- Hood over the drives of a robot's outer arm, with 230 V leads inside. It lifts off for service.
- Datum: elbow axis, x toward the tool, z 0 at the arm joint.
- It stands round a rim from z 48.5 to 53: end radii 62.7 about x 5 and 58.7 about x 263, joined by flanks of radius 906.7.
- Motors reach z 175 at (115, −18) and z 146 at (160, 32), each 40 square.
- A steel panel has its face through (−5, 0, 184.5), rising 8° toward the tool. From that point, M4 threads lie at (17, ±31) and (100, ±12) along it. Its fittings, from −22 to 90 and ±31 wide, must stay reachable.
- At x 275 a 40 mm collar on the shaft drops through the top at z 169.
- 600 a year, indoors.

A large shell with curved walls and no load is moulded. PC-ABS in a V0 grade resists knocks and doesn't keep burning if a lead fails. Walls are 2.5 mm and lean 3°, so the shell leaves the mould straight down. A crease, 2.8 mm deep, runs along the flanks.

At the seam the inner wall stands 0.8 mm outside the rim. Eight ribs rest on the rim's top and carry the hood's edge.

The roof peaks at z 204.5 and clears the taller motor inside by about 20 mm. A tilted well brings the wall down on to the panel, with a window for the fittings.

The four screw holes are 7.8 mm wide, for headed steel sleeves 7 mm across and as long as the wall. The M4 screws tighten on steel, so the plastic can't creep and loosen them. At the shaft a turret ends at z 169 with a 43 mm hole, 1.5 mm clear of the collar all round.

CAD program (CadQuery, mm):

```python
"""Cover."""

import math
import cadquery as cq


def tan(angle):
    return math.tan(math.radians(angle))


def polar(r, angle, about=(0, 0)):
    return (about[0] + r * math.cos(math.radians(angle)), about[1] + r * math.sin(math.radians(angle)))


def both_sides(*points):
    return [(x, side * y) for x, y in points for side in (1, -1)]


OUTER_LINK = 275
PLAN_REAR, PLAN_FRONT, PLAN_SIDE_R = (5, 66), (263, 62), 910  # the seam's outline: x and radius of both ends
SEAM = 49
LIP_TOP = 53
SHAFT_AT = (OUTER_LINK, 0)
TURRET_HOLE = 43
COVER_DRAFT, COVER_WALL, CREASE_STEP = 3, 2.5, 2.8
CREST, ROOF_REAR_R, ROOF_FRONT_R = (78, 204.5), 410, 310
CREASE = [(-65, 160), (-5, 168), (32, 171), (82, 163.5), (132, 137.5), (182, 106.5), (232, 86.5), (282, 77), (330, 71.5)]
BLEND = [(-65, 6), (60, 8), (150, 15), (215, 22), (290, 17), (330, 18)]  # how far the roof's edge is rounded, along x
CREASE_LAND = 1  # least height of wall between the crease and the roof's rounded edge
TURRET_R, TURRET_Z, TURRET_FILLET = 28, 169, 6
USER_ORIGIN, USER_TILT = (-5, 0, 184.5), 8  # the user panel's face, under the conduit fitting
WELL_REAR, WELL_FRONT, WELL_W = -39, 102, 76
COVER_SCREWS = both_sides((17, 31), (100, 12))
SLEEVE_HOLE = 7.8
COVER_RIBS = (80, 130, 180, 230)


def plan_arcs():
    """Half the seam's outline, from rear to front: centre, radius, first and last angle."""
    (x0, r0), (x1, r1) = PLAN_REAR, PLAN_FRONT
    a, b, span = PLAN_SIDE_R - r0, PLAN_SIDE_R - r1, x1 - x0
    u = (a * a - b * b + span * span) / (2 * span)
    v = math.sqrt(a * a - u * u)
    rear, front = math.degrees(math.atan2(v, -u)), math.degrees(math.atan2(v, span - u))
    return [((x0, 0), r0, 180, rear), ((x0 + u, -v), PLAN_SIDE_R, rear, front), ((x1, 0), r1, front, 0)]


def between(table, x):
    k = min(max(sum(p[0] < x for p in table), 1), len(table) - 1)
    (x0, y0), (x1, y1) = table[k - 1], table[k]
    return y0 + (y1 - y0) * (x - x0) / (x1 - x0)


def roof(x, wall):
    radius = ROOF_REAR_R if x < CREST[0] else ROOF_FRONT_R
    return CREST[1] - radius + math.sqrt((radius - wall) ** 2 - (x - CREST[0]) ** 2)


def cover_section(centre, radius, angle, wall, crease):
    """Points up the cover's wall at one place on its outline: seam, both edges of the crease, and the blend into the roof."""
    def side(z, step=0):
        return cq.Vector(*polar(radius - wall - step - (z - SEAM) * tan(COVER_DRAFT), angle, centre), z)

    def top(inward):
        x, y = polar(-inward, angle, (corner.x, corner.y))
        return cq.Vector(x, y, roof(x, wall))

    ledge = eave = SEAM
    for _ in range(12):
        ledge, eave = between(crease, side(ledge).x) - 0.5 * wall, roof(side(eave, CREASE_STEP).x, wall)
    corner = side(eave, CREASE_STEP)
    blend = between(BLEND, corner.x) - 0.6 * wall
    low, high = side(max(eave - blend, ledge + 1.4 + CREASE_LAND), CREASE_STEP), top(blend / (top(1) - corner).Length)
    arc = [(low * (1 - t) ** 2 + corner * (1.6 * t * (1 - t)) + high * (t * t)) * (1 / (1 - 0.4 * t * (1 - t))) for t in (0, 0.25, 0.5, 0.75, 1)]
    return [side(SEAM), side(ledge - 1.4), side(ledge + 1.4, CREASE_STEP), *arc]


def cover_skin(wall):
    """Drafted walls with the crease, blended into the arched roof."""
    crease_line = cq.Edge.makeSpline([cq.Vector(*p) for p in CREASE])
    crease = [(p.x, p.y) for p in crease_line.positions([k / 200 for k in range(201)])]
    places = [(c, r, a0 + (a1 - a0) * k / n) for (c, r, a0, a1), n in zip(plan_arcs(), (7, 14, 7)) for k in range(n)]
    sections = [cover_section(*place, wall, crease) for place in [*places, (*plan_arcs()[2][:2], 0)]]
    run = [float(sum((b[0] - a[0]).Length for a, b in zip(sections[:k], sections[1:]))) for k in range(len(sections))]
    faces, rims = [], []
    for side in (1, -1):
        lines = []
        for row in zip(*sections):
            points = [cq.Vector(p.x, side * p.y, p.z) for p in row]
            ends = [
                cq.Vector(0, side * (row[1] - row[0]).Length / run[1], 0),
                cq.Vector(0, -side * (row[-1] - row[-2]).Length / (run[-1] - run[-2]), 0),
            ]
            lines.append(cq.Edge.makeSpline(points, tangents=ends, parameters=run, scale=False))
        faces += [cq.Face.makeRuledSurface(a, b) for a, b in zip(lines, lines[1:4])]
        faces.append(cq.Solid.makeLoft([cq.Wire.assembleEdges([e]) for e in lines[3:]]).Faces()[0])
        rims.append((lines[0], lines[-1]))
    seams, eaves = zip(*rims)
    faces += [cq.Face.makeRuledSurface(*eaves), cq.Face.makeFromWires(cq.Wire.assembleEdges(list(seams)))]
    return cq.Solid.makeSolid(cq.Shell.makeShell(faces)).fix()


USER_FACE = cq.Plane(origin=USER_ORIGIN, xDir=(1, 0, tan(USER_TILT)), normal=(-tan(USER_TILT), 0, 1))


def well_outline(z, grow):
    """The well's outline at one height, round at the rear."""
    middle, front, half, radius = WELL_REAR + WELL_W / 2, WELL_FRONT + grow, WELL_W / 2 + grow, 12 + grow
    return (
        cq.Workplane(origin=(0, 0, z))
        .moveTo(middle, half)
        .threePointArc((middle - half, 0), (middle, -half))
        .lineTo(front - radius, -half)
        .tangentArcPoint((front, radius - half), relative=False)
        .lineTo(front, half - radius)
        .tangentArcPoint((front - radius, half), relative=False)
        .close()
        .val()
    )


def well(wall):
    """The recess for the user panel, or with wall its underside."""
    low, high = USER_ORIGIN[2] - 10, CREST[1] + 5
    pit = cq.Solid.makeLoft([well_outline(low, wall), well_outline(high, wall + (high - low) * tan(1.5))], True)
    above = cq.Workplane(USER_FACE).workplane(offset=COVER_WALL - wall).rect(400, 400).extrude(100)
    return cq.Workplane(obj=pit).intersect(above)


def cover_body(wall):
    """The cover's outside, or with wall its room."""
    top, low = TURRET_Z - wall, SEAM + 30
    turret = (
        cq.Workplane("XZ", origin=(*SHAFT_AT, 0))
        .polyline([
            (0, low),
            (TURRET_R - wall + (TURRET_Z - low) * tan(COVER_DRAFT), low),
            (TURRET_R - wall + wall * tan(COVER_DRAFT), top),
            (0, top),
        ])
        .close()
        .revolve(360, (0, 0, 0), (0, 1, 0))
    )
    body = (
        cq.Workplane(obj=cover_skin(wall))
        .union(turret)
        .faces("%CONE").edges("%BSPLINE").fillet(TURRET_FILLET + wall)
        .cut(well(wall))
    )
    for x in COVER_RIBS * bool(wall):  # ribs that stand on the chassis' rim
        (x0, y0), r = plan_arcs()[1][:2]
        y = y0 + math.sqrt(r * r - (x - x0) ** 2) - COVER_WALL
        foot = cq.Sketch().rect(1.2, 6).vertices().fillet(0.5)
        head = cq.Sketch().rect(2.1, 7.2).vertices().fillet(0.5)
        height = between(CREASE, x) + 5 - LIP_TOP
        for side in (1, -1):
            rib = (
                cq.Workplane(origin=(x, side * (y + 0.4), LIP_TOP))
                .placeSketch(foot, head.moved(cq.Location(cq.Vector(0, 0, height))))
                .loft()
            )
            body = body.cut(rib)
    return body


def cover_openings():
    """Window over the user panel, screw holes and the shaft's hole."""
    low = USER_ORIGIN[2] - 10
    height = CREST[1] + 5 - low
    window = (
        cq.Workplane(origin=(54, 0, low)).rect(66, 64).extrude(height)
        .edges("|Z").fillet(6)
        .union(cq.Workplane(origin=(20, 0, low)).rect(30, 30).extrude(height))
        .union(cq.Workplane(origin=(USER_ORIGIN[0] - 3.5, 0, low)).circle(27).extrude(height))
        .edges("|Z").filter(lambda e: abs(abs(e.Center().y) - 15) < 0.1).fillet(2)
    )
    screws = (
        cq.Workplane(origin=(0, 0, low))
        .pushPoints([USER_FACE.toWorldCoords((u, v, COVER_WALL / 2)).toTuple()[:2] for u, v in COVER_SCREWS])
        .circle(SLEEVE_HOLE / 2)
        .extrude(height)
    )
    shaft = (
        cq.Workplane(origin=(*SHAFT_AT, TURRET_Z - 2 * COVER_WALL))
        .circle(TURRET_HOLE / 2)
        .extrude(2 * COVER_WALL + 1)
    )
    return window.union(screws).union(shaft)


result = cover_body(0).cut(cover_body(COVER_WALL)).cut(cover_openings())
```
